A camera's data port needs a cover that keeps out dust and pocket fluff, opens with a fingernail and cannot get lost. The port is an opening of 14 x 9 mm with 1.5 mm corners in a flat plastic end wall 2.4 mm thick; taking the opening's centre as datum, the wall also has a 1.6 mm through hole 11 mm along the long axis and 0.5 mm to one side. The cover may stand out by 2 mm, is handled with dry or greasy fingers between 0 and 40 °C, and is needed 100,000 times a year.

Plug, strap and anchor are one piece of NBR rubber, which seals by its own squeeze, stands skin grease and bends without a hinge. The plug is 14.4 x 9.4 mm, so it is pressed by 0.2 mm on every side, and it enters by 1.8 mm. Its back is hollowed to leave a rim 1.2 mm thick, which gives as it goes in.

A lip 6 mm long reaches 2 mm past the plug's long edge for the fingernail, with its underside 0.6 mm and its top 1.8 mm off the wall. A straight-sided ridge 0.5 mm inside that edge would not do: a nail could push it sideways but could not get under it to pull. The lip's root rests on the wall for the first 0.5 mm past the edge, which leaves 1.5 mm for the nail. Without that rest, a thumb could push the plug 0.6 mm too deep and shut the gap. The strap is 4 mm wide and 0.7 mm thick, thin enough to fold aside.

It ends in a 1.6 mm stud with a barb that starts at 2.6 mm and tapers into a tail 1.5 mm thick and 15 mm long. Once the taper is through the hole, the step sits behind the wall with 0.1 mm to spare. Only the tail can get it there: a bare taper with a 1 mm tip would fill the hole 0.9 mm from its end and jam inside the 2.4 mm wall with nothing to pull, and the soft stud buckles if it is pushed. So the cover is fitted before the camera is closed: the tail is threaded through the hole, the barb is wetted with soapy water and pulled through from inside the wall, and the tail is cut off at the taper. The tail starts where the taper is itself 1.5 mm thick: on the 1 mm tip it would hang by less than half its own section and could tear off. Compression moulding suits the shape, since the soft barb can be stripped from the cavity.

CAD program (CadQuery, mm):

```python
"""Port flap, placed as in the camera: the wall's outer face is at y = 117, its inside lies towards -y, and the opening's centre is at x = -31, z = 24.5."""

import cadquery as cq


def about(middle, width):
    return middle - width / 2, middle + width / 2


def wider(span, by):
    return span[0] - by, span[1] + by


PLAY = 0.2
LENGTH = 117
END_WALL = 2.4
PORT_X, PORT_Z, PORT_R, TETHER, TETHER_D = (-38, -24), (20, 29), 1.5, (-42, 25), 1.6


def pad(span, u, v, r):
    """A block along y from span[0] to span[1], over u in x and v in z, its corners rounded by r."""
    return (
        cq.Workplane("XZ", origin=(0, span[0], 0))
        .center((u[0] + u[1]) / 2, (v[0] + v[1]) / 2)
        .rect(u[1] - u[0], v[1] - v[0])
        .extrude(span[0] - span[1])
        .edges("|Y")
        .fillet(r)
    )


def peg(span, d, spot, draft=0):
    """A round peg along y from span[0] to span[1]."""
    return (
        cq.Workplane("XZ", origin=(0, span[0], 0))
        .moveTo(*spot)
        .circle(d / 2)
        .extrude(span[0] - span[1], taper=draft)
    )


flap = pad((LENGTH + 0.4, LENGTH - 1.8), wider(PORT_X, PLAY), wider(PORT_Z, PLAY), PORT_R + PLAY)
flap = flap.cut(pad((LENGTH - 0.8, LENGTH - 2), wider(PORT_X, -1), wider(PORT_Z, -1), 0.6))
# the lip's root rests on the wall, which keeps the gap under the lip open for a fingernail
flap = flap.union(pad((LENGTH, LENGTH + 0.6), wider(PORT_X, -4), (PORT_Z[1] - 1.5, PORT_Z[1] + 0.7), 0.5))
flap = flap.union(pad((LENGTH + 0.6, LENGTH + 1.8), wider(PORT_X, -4), (PORT_Z[1] - 1.5, PORT_Z[1] + 2.2), 0.5))
# it hinges on a strap, whose barbed stud goes through the end wall
flap = flap.union(pad((LENGTH, LENGTH + 0.7), (TETHER[0] - 2, PORT_X[0] + 2), about(TETHER[1], 4), 1.5))
flap = flap.union(peg((LENGTH, LENGTH - END_WALL - 0.1), TETHER_D, TETHER))
flap = flap.union(peg((LENGTH - END_WALL - 0.1, LENGTH - END_WALL - 2.5), TETHER_D + 1, TETHER, 18))
# a tail pulls the barb through the wall and is then cut off; it starts inside the taper and leaves it where both are 1.5 thick
flap = flap.union(peg((LENGTH - END_WALL - 1, LENGTH - END_WALL - 16.8), TETHER_D - 0.1, TETHER))

result = flap
```
